The control console of a cart spans two tube hoops. Its thin covers, a top and a tray, need a structure to be screwed to; two of these parts, front and rear, provide it.

- Datum: the hoop tubes' centre height. The tubes are 25 mm across and 602 mm apart, and run at right angles to the part, which is welded under them.
- The covers are 627 mm wide inside, and their ends are bent to an inside radius of 12.5 mm. The top and tray meet 26 mm below the datum.
- The top's M3 screws enter the outer face 20 mm below the datum, at the middle and 280 mm either side.
- The tray's inner face is 77.5 mm below the datum. Its M3 screws come from below, 14 mm inside the outer face, at the middle and 250 mm either side.
- A person may lean on the console with 500 N, half on each part.
- 120 a year.

Screws arrive from two directions, so the rail is an L: an upright wall for the top's screws and a 24 mm foot for the tray's. Both lie flat against the covers' inner faces. In 3 mm DC01 the M3 screws get a full diameter of thread, so no nuts are needed inside the closed console.

The wall is about 71 mm high, which makes it a stiff beam. 250 N at the middle of 602 mm is 38 Nm. The strips above and below its windows are about 54 mm apart, so each carries 0.7 kN, or some 9 MPa, before the strips' own bending.

At each end the top edge is scooped to the tube's 25 mm round. That sets the rail's height on the hoops and gives the weld a close joint. The laser cuts scoops, windows and holes in one blank, and a single bend finishes it before welding and coating.

The model, in CadQuery:

```python
"""Console rail. Welded under both hoops; the console's top and tray are screwed to it.

Drawn as the rear one. z = 0 is the ground under the cart, so the datum, the hoop tubes' centre, lies at z = 926; x = 0 is the console's middle.
"""

import cadquery as cq

WIDTH = 630
HEIGHT = 940
SIDE = WIDTH / 2
SKIN = 1.5
SIDE_IN = SIDE - SKIN
TUBE_D = 25
HOOP_Y = 301
HOOP_Z1 = HEIGHT - SKIN - TUBE_D / 2
CONSOLE_X0, CONSOLE_X1, CONSOLE_Z0 = -351, -186, 847
CONSOLE_SEAM = 900  # top and tray meet in a hairline all round
CONSOLE_HALF = (CONSOLE_X1 - CONSOLE_X0) / 2
CONSOLE_SCREW_Y, CONSOLE_SCREW_Z, RAIL_TOP = 280, 906, 920
RAIL_T, RAIL_FLANGE = 3, 24
BOTH = (1, -1)

RAIL_SPOTS = [(k * CONSOLE_SCREW_Y, CONSOLE_SCREW_Z) for k in (-1, 0, 1)]
TRAY_SPOTS = [(CONSOLE_HALF - SKIN - 14, k * 250) for k in (-1, 0, 1)]

x, z = CONSOLE_HALF - SKIN, CONSOLE_Z0 + SKIN
upright = cq.Workplane("YZ", origin=(x - RAIL_T, 0, 0))

angle = (
    cq.Workplane("XZ")
    .moveTo(x - RAIL_FLANGE, z)
    .lineTo(x - 2 * RAIL_T, z)
    .tangentArcPoint((x, z + 2 * RAIL_T), relative=False)
    .lineTo(x, z + 25)
    .lineTo(x - RAIL_T, z + 25)
    .lineTo(x - RAIL_T, z + 2 * RAIL_T)
    .tangentArcPoint((x - 2 * RAIL_T, z + RAIL_T), relative=False)
    .lineTo(x - RAIL_FLANGE, z + RAIL_T)
    .close()
    .extrude(HOOP_Y - 6, both=True)
)
web = (
    upright.center(0, (z + 18 + RAIL_TOP) / 2)
    .rect(2 * (SIDE_IN - 1), RAIL_TOP - (z + 18))
    .extrude(RAIL_T)
)

tubes = upright.pushPoints([(s * HOOP_Y, HOOP_Z1) for s in BOTH]).circle(TUBE_D / 2).extrude(RAIL_T)
windows = (
    upright.pushPoints([(s * (25 + 255) / 2, (z + 18 + CONSOLE_SEAM - 6) / 2) for s in BOTH])
    .rect(255 - 25, CONSOLE_SEAM - 6 - (z + 18))
    .extrude(RAIL_T)
    .edges("|X")
    .fillet(8)
)
rail_holes = upright.pushPoints(RAIL_SPOTS).circle(3 / 2).extrude(RAIL_T)
tray_holes = cq.Workplane("XY", origin=(0, 0, z)).pushPoints(TRAY_SPOTS).circle(3 / 2).extrude(RAIL_T)

result = angle.union(web).cut(tubes).cut(windows).cut(rail_holes).cut(tray_holes)
```
